The moving end of a cable chain has to be tied to a cross slide that runs at 500 mm/s. Measure depth back from the rear face of the slide's 10 mm aluminium plate, height from the middle of the plate's main part, and width from its centre line.

Above 53 mm the plate narrows to 76 mm, and it ends at 92 mm. The chain's end piece rests with its underside at 158 mm, from 17 to 67 mm back, and from 26 mm left to 10 mm right. Its two screw holes, for M4, are 16 mm left, at 27 and 57 mm back. The chain's lower run lies below it at the same depth, between heights of 62 and 90 mm, and mustn't be touched.

Allow 20 N from the chain in any direction. The bracket works in paint mist, and 100 are needed yearly.

The chain end sits above and behind the plate, with the lower run in between, so the bracket climbs close to the plate and then turns back over the chain. One piece of 5 mm S235, laser-cut and bent once to a 6 mm inner radius, does this.

The foot is 64 mm wide, so that two M5 screws, 44 mm apart, resist sideways pull. They sit at 82 mm, within the plate's upper tab. Their heads stand out to 10 mm, which leaves 7 mm to the chain.

Above 115 mm the leg narrows to 26 mm. With 20 N pulling back at the chain's centre, 57 mm higher, it bends at 20 x 57 / 108 = 11 MPa, so the narrow leg is strong enough.

The shelf is at 158 mm and reaches 67 mm back. It widens to the left, under the chain's end piece. Its M4 threads are cut in the 5 mm sheet, so no nuts are needed above the lower run. Zinc plating follows.

The part in CadQuery (millimetres):

```python
"""X chain bracket. Rises from the cross plate to the chain's moving end.

x runs right from the plate's centre line, and z up from the middle of its main part.
y runs back from the plate's front face, so a depth from its rear face is y - 10.
"""

import cadquery as cq

SIDES = (-1, 1)
CLEAR = {3: 3.4, 4: 4.5, 5: 5.5, 6: 6.6}  # ISO 273 medium clearance holes
TOP = 1100
SEAT_PAD_T = 6
BRACKET_T = 5
BRACKET_BEND = 6
X_MODULE_LENGTH, X_MODULE_WIDTH = 780, 114
PAD_Z = 75
Y_FRONT = 145
Y_POSE = 460
X_POSE = 470
ADAPTER_T = 10
PLATE_T = 10
CHAIN_W = 50
CHAIN_H = 28
CHAIN_END_L = 36
CHAIN_SCREWS = (30, 26)
X_CHAIN_Y = 572
X_CHAIN_ENDS = (-288, -70)
X_CHAIN_BEND = 48
Y_Z = TOP + SEAT_PAD_T
BRIDGE_Y, BRIDGE_Z = Y_FRONT + Y_POSE, Y_Z + PAD_Z
X_Z = BRIDGE_Z + ADAPTER_T + X_MODULE_WIDTH / 2
X_TOP = X_Z + X_MODULE_WIDTH / 2
Z_X, Z_BACK = X_MODULE_LENGTH / 2 - X_POSE, BRIDGE_Y - PAD_Z - PLATE_T
X_CHAIN_Z = X_TOP + BRACKET_T + CHAIN_H / 2


def slab(xs, ys, zs):
    """A block between two values on each axis."""
    size = [max(v) - min(v) for v in (xs, ys, zs)]
    return cq.Workplane("XY", origin=(min(xs), min(ys), min(zs))).box(*size, centered=False)


def across(width):
    return -width / 2, width / 2


def folded(end, top, face, bottom, t, r):
    """The side view (y, z) of bent sheet: a shelf at the top and a leg down its front; r is the inner radius."""
    bend_y, bend_z = face + t + r, top - t - r
    return (
        cq.Workplane("YZ", origin=(X_BRACKET_X[0], 0, 0))
        .moveTo(end, top)
        .lineTo(bend_y, top)
        .tangentArcPoint((face, bend_z), relative=False)
        .lineTo(face, bottom)
        .lineTo(face + t, bottom)
        .lineTo(face + t, bend_z)
        .tangentArcPoint((bend_y, top - t), relative=False)
        .lineTo(end, top - t)
        .close()
    )


X_BRACKET_X, X_BRACKET_FOOT, X_BRACKET_SCREWS = (-18, 8), (64, 115), [(s * 22, 82) for s in SIDES]  # the foot: width, top
X_SHELF_Z, X_BRACKET_Z = X_CHAIN_Z + 2 * X_CHAIN_BEND - CHAIN_H / 2 - X_Z, 73
X_SHELF_X, X_SHELF_Y = X_CHAIN_ENDS[1] - CHAIN_END_L - Z_X, [X_CHAIN_Y - Z_BACK + y for y in across(CHAIN_W)]
X_SHELF_SCREWS = [(X_CHAIN_ENDS[1] - CHAIN_SCREWS[1] - Z_X, X_CHAIN_Y - Z_BACK + s * CHAIN_SCREWS[0] / 2) for s in SIDES]

part = (
    folded(X_SHELF_Y[1], X_SHELF_Z, PLATE_T, X_BRACKET_Z, BRACKET_T, BRACKET_BEND)
    .extrude(X_BRACKET_X[1] - X_BRACKET_X[0])
    .union(slab(across(X_BRACKET_FOOT[0]), (PLATE_T, PLATE_T + BRACKET_T), (X_BRACKET_Z, X_BRACKET_FOOT[1])))
    .union(slab((X_SHELF_X, X_BRACKET_X[0]), X_SHELF_Y, (X_SHELF_Z - BRACKET_T, X_SHELF_Z)))
)

# M5 clearance holes in the foot
part = part.cut(
    cq.Workplane("XZ", origin=(0, PLATE_T + BRACKET_T, 0))
    .pushPoints(X_BRACKET_SCREWS)
    .circle(CLEAR[5] / 2)
    .extrude(BRACKET_T)
)

# M4 tapped holes through the shelf
part = part.cut(
    cq.Workplane("XY", origin=(0, 0, X_SHELF_Z))
    .pushPoints(X_SHELF_SCREWS)
    .circle(4 / 2)
    .extrude(-BRACKET_T)
)

result = part
```
